- Caps a compressor cylinder, keeps intake and delivery air apart and connects both to the outside. A pump has two, facing opposite ways and joined by tubes; one part should serve both, so either chamber may be the delivery side.
- Datum: lower face z 0, on the cylinder's axis; y toward the other head.
- Valve plate below: 81 × 83 mm, four M5 screws on a 70 mm square. The gasket lies at 37.5 mm radius and along x 0. Valve parts rise 3 mm, all within 15 mm of y 0.
- Outer end, y −41.5: two G1/4 fittings, sealing on the face to ISO 1179-1, or R1/4 taper plugs, sealing in the thread.
- Inner end, y 41.5: two tubes, 13.9 mm outside with O-rings, at x ±16, z 11.5. Each reaches 5.7 mm in.
- Room above: 23.5 mm.
- 2.8 bar; air up to 180 °C.
- Volume: 40,000 yearly.

Two chambers with ports at both ends suit die casting in A380: the chambers open downward, and a slide at each end cores the ports. Both chambers are alike, so the head works either way round.

They reach 36 mm radius, inside the gasket's line, with a 3.5 mm wall between them at the face. The roof is also 3.5 mm. Taken as a clamped strip 34 mm wide, it sees 0.28 × 34² / (2 × 3.5²), about 13 MPa.

The ports lie at x ±16, z 11.5, in line with the tubes. A boss inside each chamber gives the G1/4 thread 3 mm of wall below and, because of the boss's draft, 2.7 mm at the sides. The outer end is milled square, because fittings seal on it, and the lower face is milled for the gasket.

At the inner end the tube sockets are 14 mm across and 6 mm deep, with a chamfer to lead the O-rings in.

The model, in CadQuery:

```python
"""Head."""

from math import hypot, radians, sqrt, tan
import cadquery as cq

STOCK, DRAFT = 0.5, 2  # machining stock and draft angle of the die castings
PLATE_W = 81
PLATE_L = 83
CORNER_R = 5.5
SCREW_PITCH = 70
HEAD_SCREWS = [(x * SCREW_PITCH / 2, y * SCREW_PITCH / 2) for x, y in ((-1, -1), (1, -1), (1, 1), (-1, 1))]
PORT_X = 16
PORT_Z = 11.5
PORT_D = 13.16
PORT_MOUTH = 13.8
PORT_L = 13
PORT_WALL = 3
PORT_STOCK = 0.7
SOCKET_LEAD = 0.5
HEAD_H, FLANGE_T, DOME_W, DOME_L, ROOF, SPOT_X = 23, 6, 84.5, 82, 3.5, 28.5
CHAMBER_R, DIVIDER = 36, 3.5
TUBE_D = 14
SOCKET_L = 6


def slope(length, angle=DRAFT):
    return length * tan(radians(angle))


def rounded(width, length, radius):
    """Sketch of a rectangle with round corners."""
    return cq.Sketch().rect(width, length).vertices().fillet(radius)


def chambers():
    """The two chambers, alike: either may be the delivery side."""
    corner = 2
    wall = DIVIDER / 2
    # centre of the corner's arc, and the point where it runs into the round wall
    cx = wall + corner
    cy = sqrt((CHAMBER_R - corner) ** 2 - cx**2)
    scale = CHAMBER_R / hypot(cx, cy)
    tx, ty = cx * scale, cy * scale
    rooms = (
        cq.Workplane("XY", origin=(0, 0, -STOCK))
        .moveTo(wall, cy)
        .lineTo(wall, -cy)
        .tangentArcPoint((tx, -ty), relative=False)
        .threePointArc((CHAMBER_R, 0), (tx, ty))
        .tangentArcPoint((wall, cy), relative=False)
        .close()
        .extrude(HEAD_H - ROOF + STOCK, taper=DRAFT)
        .faces(">Z")
        .edges()
        .fillet(1)
    )
    # gives the port its thread all round
    boss = (
        cq.Workplane(cq.Plane((PORT_X, -PLATE_L / 2, HEAD_H - ROOF), (1, 0, 0), (0, 0, -1)))
        .placeSketch(rounded(PORT_D + 2 * PORT_WALL, 2 * PORT_L, 2))
        .extrude(HEAD_H - ROOF - (PORT_Z - PORT_D / 2 - PORT_WALL), taper=DRAFT)
    )
    return rooms.cut(boss).mirror("YZ", union=True)


def port_cores(side, reach=1):
    """The cored leads of the two ports in the outer (-1) or inner (1) end."""
    leads = [(5.7, 16)]
    if side > 0:  # sockets of the transfer tubes
        leads.append((TUBE_D / 2 - 0.3, SOCKET_L))
    cores = cq.Workplane("XY")
    for radius, depth in leads:
        for x in (-PORT_X, PORT_X):
            cores = cores.union(
                cq.Workplane(
                    obj=cq.Solid.makeCone(
                        radius + slope(reach),
                        radius - slope(depth),
                        depth + reach,
                        cq.Vector(x, side * (PLATE_L / 2 + reach), PORT_Z),
                        cq.Vector(0, -side, 0),
                    )
                )
            )
    return cores


def head_casting():
    # dome, the block that holds the ports, and the flange that blends into both
    dome = (
        cq.Workplane("XY", origin=(0, 0, -STOCK))
        .slot2D(DOME_W, DOME_L)
        .extrude(HEAD_H + STOCK, taper=1)
        .faces(">Z")
        .edges()
        .fillet(2.5)
    )

    foot = PORT_X + 23.5 / 2
    top = foot - slope(HEAD_H)
    ends = (
        cq.Workplane("XY", origin=(0, -PORT_STOCK / 2, -STOCK))
        .rect(PLATE_W, PLATE_L + PORT_STOCK)
        .extrude(HEAD_H + STOCK, taper=1)
    )
    block = (
        cq.Workplane("XZ")
        .polyline([(-foot, -STOCK), (foot, -STOCK), (top, HEAD_H - STOCK), (-top, HEAD_H - STOCK)])
        .close()
        .extrude(PLATE_L, both=True)
        .edges("|Y and >Z")
        .fillet(11)
        .intersect(ends)
        .edges()
        .filter(lambda e: abs(e.Center().y) > 30 and e.Center().z > 1)
        .fillet(1.5)
    )

    plate = cq.Workplane("XY").placeSketch(rounded(PLATE_W - 2.5, PLATE_L - 4, CORNER_R)).extrude(FLANGE_T)
    head = (
        dome.union(block)
        .union(plate)
        .edges()
        .filter(
            lambda e: abs(e.Center().z - FLANGE_T) < 0.01 and max(abs(e.Center().x), abs(e.Center().y)) < 37
        )
        .fillet(1.5)
    )

    flange = (
        cq.Workplane("XY", origin=(0, 0, -STOCK))
        .placeSketch(rounded(PLATE_W, PLATE_L, CORNER_R))
        .extrude(FLANGE_T + STOCK, taper=1)
        .faces(">Z")
        .edges()
        .fillet(1)
    )
    head = head.union(flange)

    bead = cq.Solid.makeCone(1.7, 1.1, HEAD_H - 2.5)
    beads = (  # beads on the dome
        cq.Workplane("XY", origin=(0, 0, 1))
        .rarray(60, 56.5, 2, 2)
        .eachpoint(lambda loc: bead.moved(loc), True)
    )
    spot = cq.Solid.makeCone(2.3, 2, 0.4)
    spots = (  # spots on its top
        cq.Workplane("XY", origin=(0, 0, HEAD_H))
        .pushPoints([(-SPOT_X, 0), (SPOT_X, 0)])
        .eachpoint(lambda loc: spot.moved(loc), True)
    )
    head = head.union(beads).union(spots).cut(chambers())
    for side in (-1, 1):
        head = head.cut(port_cores(side))
    return head


# the machined faces: the underside, and the face on which fittings seal
machined = cq.Workplane("XY", origin=(0, -PLATE_L / 2, 0)).box(
    2 * PLATE_W, 2 * PLATE_L, 2 * HEAD_H, centered=(True, False, False)
)

result = (
    head_casting()
    .intersect(machined)
    .copyWorkplane(cq.Workplane("XY", origin=(0, 0, HEAD_H)))
    .pushPoints(HEAD_SCREWS)
    .hole(5.5)
    .copyWorkplane(cq.Workplane("XZ", origin=(0, -PLATE_L / 2, PORT_Z)))
    .pushPoints([(-PORT_X, 0), (PORT_X, 0)])
    .cskHole(PORT_D, PORT_MOUTH, 90, 16)
    .copyWorkplane(cq.Workplane("ZX", origin=(0, PLATE_L / 2, PORT_Z)))
    .pushPoints([(0, -PORT_X), (0, PORT_X)])
    .cskHole(TUBE_D, TUBE_D + 2 * SOCKET_LEAD, 60, SOCKET_L)
)
```
